A sealing strip, 12 x 1 mm, turns back at each end of a linear slide. Design the holder for the two rollers that guide it round, and for setting its tension.

Take heights from the slide's base and depths from the end block's inner face. The rollers are 8 mm in diameter and 12.2 mm long, on 3 mm pins 16 mm long. Their axes lie 6.5 mm deep, at heights of 7 and 32 mm. The holder sits in a pocket 17.2 mm wide and 15 mm deep, from 1.5 to 37.5 mm high, with 4.2 mm corner radii and a 4 mm radius round its floor.

It must shift 1 mm either way in depth. An M5 screw with a 90 degree cone, tip 1.25 mm, comes in from the outer flank 25.5 mm up and 6.5 mm deep. Another M5 screw, 12.5 mm up, locks the holder. The strip pulls with 10 N, and 20 N when warm. One design must serve left and right pockets. We use 2,400 a year.

The load is small, at most 2 x 20 = 40 N, so the shape follows the rollers and the screws. I mill it from 6061-T6 bar as an H, 17 x 34 mm and 9 mm deep: a 12 mm high web in the middle, with a fork for a roller above and below.

The forks are 12.6 mm wide, which gives each roller 0.2 mm at either end and leaves cheeks of 2.2 mm. Both cheeks are reamed in line to 2.98 mm, so the pins press in and the rollers turn on them.

Tension comes from a conical seat, 6 mm across, set 1 mm nearer the slide than the screw's axis. The cone therefore bears on one side only and drives the holder outward as it goes in. Both flanks have this seat, so one part fits left and right. The outer corners are chamfered and rounded to clear the pocket's corners.

The part in CadQuery (millimetres):

```python
"""Roller holder. The origin is midway between the flanks, 19.5 mm above the slide's base and 6.5 mm deep in the end block; y runs toward the slide, z up."""

import math
import cadquery as cq

SIDES = (1, -1)
DRILL_POINT = 118
HEIGHT = 39
ROLLER_ZS = (7, 32)
HOLDER_W, HOLDER_H, HOLDER_YS, HOLDER_CHAMFER = 17, 34, (-3.5, 5.5), 1.7
FORK_W, FORK_R, HOLDER_WEB = 12.6, 2.75, 12
RAMP_D = 6
RAMP_PILOT_D, RAMP_PILOT_DEPTH = 1.5, 2.5
TAKE_UP = 1  # of each holder, either way: 8 mm of strip in all, and its cords stretch 0.5 mm at the 10 N that it is set to
DOWEL_HOLE_D = 2.98
POCKET_R = 4.2
SET_ZS = (12.5, 25.5)
RAMP_Z = SET_ZS[1] - HEIGHT / 2


def point_length(d):
    return d / 2 / math.tan(math.radians(DRILL_POINT / 2))


def drilled(d, depth, mouth):
    """The room of a hole, down from z = 0, with its lead-in and the drill's point."""
    points = [(0, 0), (d / 2 + mouth, 0), (d / 2, -mouth), (d / 2, -depth), (0, -depth - point_length(d))]
    return cq.Workplane("XZ").polyline(points).close().revolve(360, (0, 0), (0, 1))


holder = (
    cq.Workplane("XY")
    .box(HOLDER_W, HOLDER_YS[1] - HOLDER_YS[0], HOLDER_H)
    .translate((0, sum(HOLDER_YS) / 2, 0))
    .edges("|Y")
    .chamfer(HOLDER_CHAMFER)
    .faces("<X or >X")
    .edges("|Y")
    .fillet(POCKET_R)
)

fork = (
    cq.Workplane("XY")
    .box(FORK_W, 4 * HOLDER_YS[1], HOLDER_H / 2, centered=(True, True, False))
    .edges("|Y and <Z")
    .fillet(FORK_R)
    .translate((0, 0, HOLDER_WEB / 2))
)
holder = holder.cut(fork).cut(fork.mirror("XY"))

dowel_holes = (
    cq.Workplane("YZ")
    .pushPoints([(0, z - HEIGHT / 2) for z in ROLLER_ZS])
    .circle(DOWEL_HOLE_D / 2)
    .extrude(HOLDER_W, both=True)
)
holder = holder.cut(dowel_holes)

ramp = drilled(RAMP_PILOT_D, RAMP_PILOT_DEPTH, (RAMP_D - RAMP_PILOT_D) / 2)
for s in SIDES:
    holder = holder.cut(
        ramp.rotate((0, 0, 0), (0, 1, 0), 90 * s).translate((s * HOLDER_W / 2, TAKE_UP, RAMP_Z))
    )

result = holder
```
